Above the hand grip of a pool cleaner the hollow nose is open below, and this part closes it so that fingers meet a smooth ceiling instead of wiring. With x forward from midway between the axles and z up from the pool floor, in mm, the nose's lower edge lies at z 179.3 with its front face at x 161.7 and a moulding scar under the middle of that face, the grip's rear wall stands at x 131 and ends at z 176, and the grip's sides lean outward from y ±96 at z 130 to ±130 at z 179. The nose offers three bosses for 3.5 mm screws, which end at z 197 at (143, 0) and (138, ±105); only fingers press on the part, it stands in chlorinated water, and 30,000 a year are made.

A flat plate does the job, so this is a 2.5 mm ABS moulding from a plain two-plate tool. Its top lies at z 179.3 against the nose's edge. It is 254 mm wide, which leaves 3 mm to each side of the grip at the plate's top and 1.5 mm at its underside, and its front stays 0.5 mm behind the nose's face so that it does not show. At the rear it reaches back to x 126, over the top of the grip wall.

The bosses end almost 18 mm above the plate. Rather than use long screws, I raise three hollow towers to meet them. Each is 12 mm across at its foot and has a well from below, so a 13 mm screw clamps 2.5 mm of plastic and its head is out of the fingers' way. The towers start flush with the plate's underside, at z 176.8, so only the mouths of the wells interrupt the ceiling. Feet that stood even 2 mm below the plate would be three square-edged rings under the fingers and, as the towers widen downward, a slight undercut in the tool.

A shallow notch in the front edge leaves room for the nose's gate scar.

CAD program (build123d, mm):

```python
"""Nose floor. Closes the nose from below, over the grip; its screws sit in three wells."""

import math
from build123d import *

DRAFT = 0.6  # degrees, on moulded walls, where a piece names no other
SLOPE = math.tan(math.radians(DRAFT))
WALL = 2.5
CLEAR = {2.9: 3.2, 3: 3.4, 3.5: 3.9, 4: 4.5, 4.2: 4.6, 4.8: 5.3}
HOOD_FLANK = [(175, -170, 162, 175, 66, 82, 7, 10, 0), (220, -156.3, 158.5, 161, 56, 78, 7, 10, 34), (229.5, -146.5, 146, 152, 52, 74, 7, 10, 62)]
NOSE_Z = 179
GATE_ROOM = 0.7
NOSE_SCREWS, NOSE_TOWER = [(143, 0), (138, 105), (138, -105)], 197
MOUTH = (96, 130)
GRIP_WALL = 131


def block(x0, x1, y0, y1, z0, z1):
    return Solid.make_box(abs(x1 - x0), abs(y1 - y0), abs(z1 - z0), Plane((min(x0, x1), min(y0, y1), min(z0, z1))))


def rod(at, way, d, length, end_d=None):
    """A cylinder or cone that starts at a point."""
    plane = Plane(origin=at, z_dir=way)
    return Solid.make_cone(d / 2, end_d / 2, length, plane) if end_d else Solid.make_cylinder(d / 2, length, plane)


def post(tip, way, d, length):
    """A boss or core pin, d across at its tip, that grows by the draft toward its root."""
    return rod(tip, way, d, length, d + 2 * length * SLOPE)


def pad(u0, u1, v0, v1, r=0.0, w=0.0):
    """A rectangle at height w, with round corners if r is given."""
    wire = Wire.make_polygon([(u, v, w) for u, v in ((min(u0, u1), min(v0, v1)), (max(u0, u1), min(v0, v1)), (max(u0, u1), max(v0, v1)), (min(u0, u1), max(v0, v1)))])
    return Face(wire).fillet_2d(r, wire.vertices()) if r > 0 else Face(wire)


def outline(points):
    """A closed wire; a point given as ("via", point) is the middle of an arc, ("curve", points) a spline."""
    edges, last, via = [], points[0], None
    for p in [*points[1:], points[0]]:
        if p[0] == "via":
            via = p[1]
        elif p[0] == "curve":
            edges.append(Edge.make_spline([Vector(q) for q in (last, *p[1])]))
            last = p[1][-1]
        elif p != last:
            edges.append(Edge.make_three_point_arc(last, via, p) if via else Edge.make_line(last, p))
            last, via = p, None
    return Wire(edges)


def polar(r, angle, x=0.0, y=0.0):
    return (x + r * math.cos(math.radians(angle)), y + r * math.sin(math.radians(angle)))


def plan(row, wall=0.0):
    """A level outline with straight flanks, bowed ends and round corners, set in by a wall."""
    z, rear, front, half, r_rear, r_front, bow_rear, bow_front, tilt = row
    inset, z, ends = wall * math.cos(math.radians(tilt)) * 1.04, z - wall * math.sin(math.radians(tilt)) * 1.04, []
    for way, x, r, bow in ((1, front, r_front, bow_front), (-1, rear, r_rear, bow_rear)):
        big = 7500 / bow
        turn = math.degrees(math.asin((half - r) / (big - r)))
        cx = way * x - big + (big - r) * math.cos(math.radians(turn))
        a, m, b = (polar(r - inset, t, cx, half - r) for t in (90, 45 + turn / 2, turn))
        at = lambda p, s=1: (way * p[0], way * s * p[1], z)
        ends += [at(a, -1), ("via", at(m, -1)), at(b, -1), ("via", at((way * x - inset, 0))), at(b), ("via", at(m)), at(a)]
    return outline(ends)


UP = (0, 0, 1)
DOWN = (0, 0, -1)

top = NOSE_Z + 0.3
with BuildPart() as p:
    extrude(Face(plan((top, *HOOD_FLANK[0][1:]), 0.8)) & pad(GRIP_WALL - 5, 170, -MOUTH[1] + 3, MOUTH[1] - 3, w=top), amount=WALL, dir=DOWN)
    add([rod((x, y, top - WALL), UP, 12, NOSE_TOWER - top + WALL, 11.4) for x, y in NOSE_SCREWS])  # flush with the plate's underside
    add([post((x, y, NOSE_TOWER - WALL), DOWN, 7.4, 25) for x, y in NOSE_SCREWS] + [rod((x, y, top), UP, CLEAR[3.5], 25) for x, y in NOSE_SCREWS], mode=Mode.SUBTRACT)
    add(block(HOOD_FLANK[0][2] - 5, 170, -5, 5, top - GATE_ROOM, top), mode=Mode.SUBTRACT)  # room for the scar of the nose's gate

result = p.part
```
